Hands must be kept from the rollers and cylinder of a pallet truck's lifting carriage, seen from the fork side. The guard rides on the carriage, which rises 120 mm. Heights are with the forks down, from the floor; y = 0 is the back of the posts, y forward.

1. Mounting: two cheek edges at y = −12, with M6 threads at x = ±149.2, z = 340 and 620.
2. Below, the heel plate ends at z = 300, its front face also at y = −12.
3. At the sides, fixed posts begin at x = ±215. Just inside them stand fixed walls with the rollers' channels, their back edges at y = −10. Both end at z = 660, where the channels are open; the upper rollers rise to z = 658.
4. The carriage reaches up to z = 652. A fixed deck, top at z = 673, begins at y = 66, and a fixed panel stands at y = 89.
5. Close the top as well, and trap no finger when the carriage comes down.
6. Somebody may lean on it. 300 a year.

One sheet with one bend covers the back and the top. I use 1.9 mm DC01: it bends cleanly, and four M6 screws into the cheeks hold it flat against their edges.

The sheet is 422 mm wide, which leaves 4 mm across to each post. Up to z = 660 the walls' edges lie 2 mm ahead of it and keep a finger out. Above them the posts alone don't: the sheet stands 12 mm behind them, so with the carriage up a finger would get in round its edge and reach the upper rollers. I therefore ask the posts' designer to weld a flat bar 20 x 10 to the back of each post, 10 mm thick toward the forks and flush with the post's inner side, from z = 650 to 820, where the raised sheet ends. The sheet passes 2 mm behind the bars and 4 mm beside them, a gap of 4.5 mm from edge to edge. The guard keeps fingers out only with both bars in place. The posts are still drawn without them, and must get them before the guard is made. The sheet starts 2 mm above the heel plate and rises to 700. There it turns forward to y = 83 and covers the gap between carriage and panel, with 6 mm to spare.

The height of that flange comes from the deck below it. As the carriage sinks, the flange closes on the deck, and its underside stops 25 mm above it, which leaves a finger's room. The blank is too large to tumble, so its cut edges are broken by 0.3 mm with a brush.

CAD program (build123d, mm):

```python
"""Mast guard. Rises with the carriage, and keeps hands from the rollers and the cylinder."""

from math import atan2, cos, degrees, radians, sin
from build123d import *

T2 = 1.9
T19 = 19.05
CLEAR = {3: 3.4, 4: 4.5, 5: 5.5, 6: 6.6, 8: 9, 10: 11, 16: 16.5}
EDGE_BREAK = 0.3  # brushed onto cut edges that a hand meets, where the blank is too large to tumble
SIDES = (-1, 1)
PX = (1, 0, 0)
PY = (0, 1, 0)
NY = (0, -1, 0)
HEEL_Y = -12
HEEL_TOP = 300
GUARD_HALF, GUARD_FRONT, GUARD_TOP, GUARD_SCREWS = 211, 83, 700, (340, 620)
CHEEK_OUT = 158.7
CHEEK_T = T19
CHEEK_MID = CHEEK_OUT - CHEEK_T / 2


def polar(r, angle, about=(0, 0)):
    return (about[0] + r * cos(radians(angle)), about[1] + r * sin(radians(angle)))


def bearing_to(a, b):
    return degrees(atan2(b[1] - a[1], b[0] - a[0]))


def facing(point, way, across=None):
    """A place whose own z points that way."""
    return Plane(point, x_dir=across or (PY if abs(way[0]) > 0.99 else PX), z_dir=way).location


def outline(*corners):
    """A polygon; a third number rounds that corner."""
    with BuildSketch() as sketch:
        with BuildLine():
            Polyline(*[c[:2] for c in corners], close=True)
        make_face()
        for corner in corners:
            if len(corner) > 2 and corner[2]:
                fillet(sketch.vertices().sort_by_distance((*corner[:2], 0))[0], corner[2])
    face = sketch.face()
    return Sketch([face if face.normal_at().Z > 0 else -face])


def strip(points, thickness, radius):
    """The section of a bent sheet: points follow one face, and the metal lies to their left."""
    ways = [bearing_to(a, b) for a, b in zip(points, points[1:])]
    near, far = [], []
    for k, point in enumerate(points):
        before, after = ways[max(k - 1, 0)], ways[min(k, len(ways) - 1)]
        turn = (after - before + 180) % 360 - 180
        near.append((*point, (radius + thickness * (turn > 0)) * (abs(turn) > 1)))
        far.append((*polar(thickness / cos(radians(turn / 2)), before + turn / 2 + 90, point), (radius + thickness * (turn < 0)) * (abs(turn) > 1)))
    return outline(*near, *reversed(far))


def bores(d, depth, *places):
    """Holes of that depth, each going in against its place's z."""
    with Locations(*places):
        Cylinder(d / 2, depth, align=(Align.CENTER, Align.CENTER, Align.MAX), mode=Mode.SUBTRACT)


def break_edges(sheet, thickness, size):
    """Breaks all that is cut so far, on both faces of a sheet. With no size the sheet stays as cut."""
    across = lambda edge: edge.geom_type != GeomType.CIRCLE and abs(edge.length - thickness) < 0.02
    cut = [face for face in sheet.faces() if any(map(across, face.edges()))]
    if size:
        chamfer([edge for face in cut for edge in face.edges() if not across(edge)], size)


broken = EDGE_BREAK

back = HEEL_Y - T2
with BuildPart() as guard:
    extrude(Plane.YZ * strip([(GUARD_FRONT, GUARD_TOP), (back, GUARD_TOP), (back, HEEL_TOP + 2)], T2, 2), amount=GUARD_HALF, both=True)
    bores(CLEAR[6], T2, *[facing((s * CHEEK_MID, back, z), NY) for s in SIDES for z in GUARD_SCREWS])
    break_edges(guard, T2, broken)

result = guard.part
```
